Chisels slide and hammer in the nose of an air hammer, and grit gets in with them. I want a replaceable guide there, so that the barrel doesn't wear.

The chisel has a hexagon shank of the 10 mm (0.401 in) size. Once the guide is in place, its opening must be no wider than 10.3 mm across flats. The user may twist a jammed chisel with 10 N·m, and the guide must not turn.

The barrel offers a plain 16 mm bore, 24 mm deep from its front face, ending at a shoulder with a 13 mm hole. Round most of that bore the barrel is 27 mm across or more. The piston strikes the shank behind the shoulder, not the guide. Quantity: 20,000 a year.

I make the guide from 42CrMo4 bar, turned, broached right through, hardened and ground outside. A through hexagon lets the broach pass.

It is 24 mm long and fills the bore up to the shoulder. The outside is 16.04 mm, an interference of 0.04 mm. With a 27 mm barrel this gives about 117 MPa between the two. At a friction of 0.12 that holds over 100 N·m, far above the 10 N·m asked, so no key is needed.

The same pressure closes the hexagon by about 0.02 mm. I therefore broach it to 10.32 mm, to reach 10.30 mm in place. That leaves nothing to spare, so the first pressed parts must be gauged.

At the hexagon's corners 2 mm of wall remains. The front opens to 13.3 mm to lead the shank in, and the rear edge is tapered to start straight in the barrel.

The part in CadQuery (millimetres):

```python
"""Nose bushing."""

import math

import cadquery as cq

PRESS = 0.04
BUSHING_D, BUSHING_L, SOCKET_AF = 16, 24, 10.3  # socket for the 10 mm (0.401 in) hexagon chisel shank, 32 long


def section(*corners):
    """Half section of a round piece, from (diameter, z) corners."""
    return cq.Workplane("XZ").polyline([(d / 2, z) for d, z in corners]).close()


d = BUSHING_D + PRESS
socket = (
    cq.Workplane("XY")
    .polygon(6, (SOCKET_AF + 0.02) / math.cos(math.pi / 6))
    .extrude(BUSHING_L)
)
result = (
    section((SOCKET_AF + 3, 0), (d, 0), (d, BUSHING_L - 1.5), (d - 1, BUSHING_L), (SOCKET_AF, BUSHING_L), (SOCKET_AF, 1.5))
    .revolve(360, (0, 0, 0), (0, 1, 0))
    .cut(socket)
)
```
